Two displacers of a cryogenic cold head move up and down together, but the lower one must be free to find its own bore, so they need a connection that tilts slightly and lets helium through. From a datum midway in the 2 mm gap between them, each displacer has a socket 18 mm in diameter and 20 mm deep, crossed by a fixed 6 mm pin 11 mm from the datum, the lower pin at right angles to the upper. Both sockets are at about 80 K, the pull reverses at 72 rpm and never exceeds the drive's 210 N, no lubricant is allowed, and 300 a year are to be made.

Pins at right angles work like a universal joint if the part between them has a little play. The link is therefore 17.8 mm across in 18 mm sockets, with 6.2 mm eyes on 6 mm pins. It is 41.8 mm long, 0.1 mm short of each socket's floor.

An 11 mm bore carries the helium. Each pin crosses it, and about 32 mm² stays open beside the pin.

The wall is 3.4 mm. At an eye, 210 N on 2 × 3.4 × 6 mm² gives 5 MPa of bearing pressure, and the section left beside the eye sees about 2 MPa. Strength is no concern; wear is, since the load reverses at every stroke without lubricant. Aluminium 6061-T6 can be hard anodised, which gives the eyes a hard surface. Its good conduction does no harm, because both ends are at the same temperature.

The link is turned from bar and cross-drilled.

CAD program (OpenSCAD, mm):

```openscad
// Link.

$fn = 96;

SLIP = 0.1;
EDGE = 0.4;
LINK_D = 18;
LINK_BORE = 11;
LINK_SOCKET = 20;
LINK_GAP = 2;
LINK_PIN = 10;
LINK_EYE = 6.2;

module tube(d, bore, end, edge) {
    r = d / 2;
    rotate_extrude()
        polygon([
            [bore / 2, -end],
            [r - edge, -end],
            [r, -end + edge],
            [r, end - edge],
            [r - edge, end],
            [bore / 2, end]
        ]);
}

module cross_hole(d, z, r, angle = 0) {
    translate([0, 0, z])
        rotate([0, 90, angle])
            cylinder(d = d, h = 2 * r, center = true);
}

end = LINK_SOCKET + LINK_GAP / 2 - SLIP;

difference() {
    tube(LINK_D - 2 * SLIP, LINK_BORE, end, EDGE);
    cross_hole(LINK_EYE, LINK_PIN + LINK_GAP / 2, LINK_D);
    cross_hole(LINK_EYE, -LINK_PIN - LINK_GAP / 2, LINK_D, 90);
}
```
